A pump hanging in an oil tank draws through a strainer below it. We need the pipe that joins the two and carries the strainer. Heights are from the tank's inside floor.
- Above: an elbow with a G3/4 female port facing down, its face at 198, with 16.5 of full thread and a 21 bore behind.
- Below: a strainer 115 long with a G3/4 female thread 18 deep in its top. Its openings start 24 below that top.
- The strainer must end at least 30 above the floor, clear of settled dirt. Its openings must stay at least 100 below the lowest oil level, which is 255.
- Flow 21.4 L/min, at no more than 1.2 m/s.
- Mineral oil, 5 to 60 °C; the pipe is always submerged.
- 300 a year.

Two heights bound the length. The strainer's foot may not come below 30, and its openings may not rise above 155. With 16 screwed in at each end, a pipe of 80 shows 48 between the faces. The strainer then ends at 35 and its openings start at 126, which is 129 below the lowest oil.

The bore is 21, the same as the elbow's, so there is no step in the flow. Its 346 mm² carries 357 cm³/s at 1.0 m/s.

The pipe is turned from mild steel tube 27 outside, close above the thread's 26.44, so little metal comes off. The middle 38 stays plain. Each end has 18 of G3/4 thread, 2 more than is screwed in, and a 1 mm chamfer to start it. About 1.5 of wall remains under the thread, ample for a pipe that carries only suction and a light strainer. The threads are parallel and no shoulder stops them at 16, so both ends are set in anaerobic thread sealant. It keeps them from working loose and keeps unstrained oil out. Always under oil, the steel needs no coating.

The model, in build123d:

```python
"""Suction pipe. z counts downward from its upper end, which sits 214 above the tank's inside floor."""

from build123d import *

G14 = (13.16, 1.337)
G12 = (20.96, 1.814)
G34 = (26.44, 1.814)
STUD_L = {G14: 12, G12: 14, G34: 16}
SUCTION_PIPE_D = 27
SUCTION_PIPE_BORE = 21
SUCTION_PIPE_L = 80
PIPE_CHAMFER = 1
PIPE_RUN_OUT = 5
UP = (Align.CENTER, Align.CENTER, Align.MIN)
CUT = Mode.SUBTRACT


def rod(d, z0, z1, mode=Mode.ADD):
    with Locations((0, 0, min(z0, z1))):
        Cylinder(d / 2, abs(z1 - z0), align=UP, mode=mode)


def bore(d, z0, z1):
    rod(d, z0, z1, CUT)


with BuildPart() as p:
    rod(G34[0], 0, SUCTION_PIPE_L)
    chamfer(p.edges().filter_by(GeomType.CIRCLE), PIPE_CHAMFER)
    rod(SUCTION_PIPE_D, STUD_L[G34] + PIPE_RUN_OUT, SUCTION_PIPE_L - STUD_L[G34] - PIPE_RUN_OUT)
    bore(SUCTION_PIPE_BORE, 0, SUCTION_PIPE_L)

result = p.part
```
